- Carries the steering wheel and passes 200 N m to a toothed tube on its tail.
- Lengths run from the wheel end.
- Wheel: 64 teeth of module 0.4, 11 long, then a cone up to 30 mm; M18 x 1.5 bolt, 28 of thread.
- Ball bearings: bore 25, from 55.7 to 62.7, with a retaining ring behind it, on the tail side; bore 20, from 127 to 136.
- Between them a tolerance ring, 22 wide, for a 20.6 mm seat, starting at 68.5. It carries a lock ring of 22 mm bore, from 66.5 to 92.5.
- Tube: 18 internal teeth of module 1, 25° flanks, from 154 onward. It is pressed on and must not creep off.
- Every ring and bearing goes on from the tail.
- 600 N across the wheel end.
- The fitter needs a mark for straight ahead.
- The shop cannot swage tube. 25,000 a year.

Since tube cannot be swaged here, the shaft is solid 42CrMo4 bar: turned, hobbed, hardened, and ground on the bearing seats.

Everything is fitted from the tail, so the diameters fall that way: 30, 25, 21.8, 20, and 19.8 over the tail's teeth. No piece is forced over another's seat. The bearing seats are 0.01 mm over size for a press fit.

The thinnest section is the 15.4 mm waist ahead of the tail's teeth, where the hob runs out. At 200 N m it sees 16 × 200,000 / (π × 15.4³) = 279 MPa of shear, against a yield of about 550 for the hardened steel.

The shaft is 175 mm long, which gives the tube 21 mm of seat. A 4 mm wide groove across the tail's teeth lets the tube be staked in, so it cannot creep. Behind the wheel's teeth a short neck gives the hob room before the cone. A small dimple in the end face marks straight ahead.

The model, in FreeCAD:

```python
"""Upper shaft, built along z from the wheel end. The constants in _X are places along the steering column, where the wheel end lies at -291."""

import FreeCAD as App
import Part
from FreeCAD import Vector
from math import acos, cos, hypot, pi, radians, sin, tan

PITCH = {5: 0.8, 6: 1, 8: 1.25, 10: 2, 18: 1.5, 20: 1}
CUP_X = (-241, -152)
CUP_WALL = 3
CUP_RING = (33.6, 38.2, 1.5)
WAVE = (31, 36.8, 1.2)
BEARING, MIDDLE_BEARING = (25, 37, 7), (20, 37, 9)  # 6805 and 6904
K5 = 0.01
SHAFT_X, SHAFT_D, BODY_D = (-291, -116), 30, 21.8
RING_LAND = (24.8, 3.5)  # its size, and its end behind the first bearing
SERRATION, SERRATION_LENGTH = (0.4, 64), 11  # module and teeth, for the steering wheel
WHEEL_THREAD, INDEX = 28, (11, 1.5, 0.8)  # its depth; radius, size and depth of the dimple that marks straight ahead
RING_GROOVE = (23.9, 1.3)
CENTRE = 4.5  # depth of the centre holes
SPLINE, SPLINE_D, FLANK = (1, 18), 19.8, 25  # its tips pass through the middle bearing
TUBE_X = (-137, -22)
STAKE_X = -124
STAKE_WIDTH = 4
LOCK_X = -224.5
LOCK = (36.5, 26)
SLIP_RING = (20.6, 22, 22)
SEAM = 1.5 * 360 / SERRATION[1]  # an angle that lies in a gap of both the serration and the spline


def spun(points):
    """A round body about z from (radius, z) corners."""
    corners = [Vector(r, 0, z) for r, z in points]
    return Part.Face(Part.makePolygon(corners + corners[:1])).revolve(Vector(0, 0, 0), Vector(0, 0, 1), 360)


def ring(bore, outside, thick, z):
    base = Vector(0, 0, z)
    return Part.makeCylinder(outside / 2, thick, base).cut(Part.makeCylinder(bore / 2, thick, base))


def tapped(d, depth):
    """A blind tapped hole, going up from z = 0."""
    r, deep = (d - PITCH[d]) / 2, depth + 3 * PITCH[d]
    return spun([(0, 0), (d / 2, 0), (d / 2, depth), (r, depth), (r, deep), (0, deep + r * tan(radians(20)))])


def drilled(d, depth):
    """A blind hole, going up from z = 0."""
    return spun([(0, 0), (d / 2, 0), (d / 2, depth), (0, depth + d / 2 * tan(radians(31)))])


def teeth(module, count, tip=1, root=1.25):
    """The corners of an involute spline."""
    pitch, angle = module * count / 2, radians(FLANK)
    involute = lambda a: tan(a) - a
    half = lambda r: pi * module / 2 / (2 * pitch) + involute(angle) - involute(acos(min(pitch * cos(angle) / r, 1)))
    steps = 1 if module < 1 else 4
    radii = [pitch + module * ((root + tip) * (k / steps) ** 1.3 - root) for k in range(steps + 1)]
    tooth = [(r, -half(r)) for r in radii] + [(r, half(r)) for r in radii[::-1]]
    return [(r * cos(a + 2 * pi * k / count), r * sin(a + 2 * pi * k / count)) for k in range(count) for r, a in tooth]


def tips(spline):
    return spline[0] * (spline[1] + 2) / 2


def roots(spline):
    return spline[0] * (spline[1] - 2.5) / 2


BEARING_X = CUP_X[0] + CUP_WALL + CUP_RING[2] + WAVE[2], CUP_X[1] - CUP_WALL - MIDDLE_BEARING[2]  # where each bearing starts; both sit in one cup, and a spring in it pushes them toward the tail
SHAFT_LENGTH = SHAFT_X[1] - SHAFT_X[0]
JOURNALS = [(bore + K5, x - SHAFT_X[0], x - SHAFT_X[0] + width)
            for (bore, _, width), x in zip((BEARING, MIDDLE_BEARING), BEARING_X)]  # size, from and to
SLIP_Z, SPLINE_Z = LOCK_X + (LOCK[1] - SLIP_RING[2]) / 2 - SHAFT_X[0], TUBE_X[0] - SHAFT_X[0]
WAIST_D, STAKE_Z = 2 * roots(SPLINE) - 0.1, STAKE_X - SHAFT_X[0]


def serrated_end(spline, d, cone):
    """Teeth, a neck for the hob's run-out, and the cone on which a hub is drawn tight."""
    tip, neck = tips(spline), roots(spline) - 0.05
    return [(tip - 0.8, 0), (tip, 0.8), (tip, SERRATION_LENGTH), (neck, SERRATION_LENGTH + 2), (neck, SERRATION_LENGTH + 6), (d / 2, SERRATION_LENGTH + 6 + cone)]


def upper_profile():
    """It steps down toward the tail, so that nothing is pressed over another seat."""
    (d1, a1, b1), (d2, a2, b2) = JOURNALS
    first, second, waist, tail = d1 / 2, d2 / 2, WAIST_D / 2, SPLINE_D / 2
    land, step = RING_LAND[0] / 2, b1 + RING_LAND[1]
    return [*serrated_end(SERRATION, SHAFT_D, 6), (SHAFT_D / 2, a1 - 2), (14, a1 - 1), (14, a1), (first, a1), (first, b1 + 0.5), (land, b1 + 1), (land, step), (BODY_D / 2, step),
            (BODY_D / 2, a2), (second, a2), (second, b2), (waist, b2 + 5), (waist, SPLINE_Z - 2), (tail, SPLINE_Z + 3), (tail, SHAFT_LENGTH - 1.5), (tail - 1.5, SHAFT_LENGTH)]


def toothed(spline, z0, z1, foot=0):
    """The gaps between a spline's teeth; foot is the radius of the corners at its root."""
    corners = [Vector(x, y, z0) for x, y in teeth(*spline, tip=1.1)]
    core = Part.Face(Part.makePolygon(corners + corners[:1])).extrude(Vector(0, 0, z1 - z0))
    if foot:
        upright = [e for e in core.Edges if e.BoundBox.ZLength > 1]
        core = core.makeFillet(foot, [e for e in upright if hypot(e.Vertexes[0].X, e.Vertexes[0].Y) < roots(spline) + 0.01])
    return Part.makeCylinder(tips(spline) + 1, z1 - z0, Vector(0, 0, z0)).cut(core)


def centre_hole():
    return spun([(0, 0), (CENTRE * tan(pi / 6), 0), (0, -CENTRE)])


result = (
    spun([(0, 0), *upper_profile(), (0, SHAFT_LENGTH)])
    .rotated(Vector(0, 0, 0), Vector(0, 0, 1), SEAM)
    .cut(toothed(SERRATION, 0, SERRATION_LENGTH + 3))
    .cut(toothed(SPLINE, SPLINE_Z - 3, SHAFT_LENGTH, foot=0.35))
    .cut(ring(RING_GROOVE[0], SHAFT_D, RING_GROOVE[1], JOURNALS[0][2]))
    .cut(ring(SLIP_RING[0], SHAFT_D, SLIP_RING[2], SLIP_Z))
    .cut(ring(WAIST_D, SHAFT_D, STAKE_WIDTH, STAKE_Z))
    .cut(tapped(18, WHEEL_THREAD))  # M18 x 1.5 wheel bolt
    .cut(drilled(*INDEX[1:]).translated(Vector(-INDEX[0], 0, 0)))
    .cut(centre_hole().translated(Vector(0, 0, SHAFT_LENGTH)))
)
Part.show(result)
```
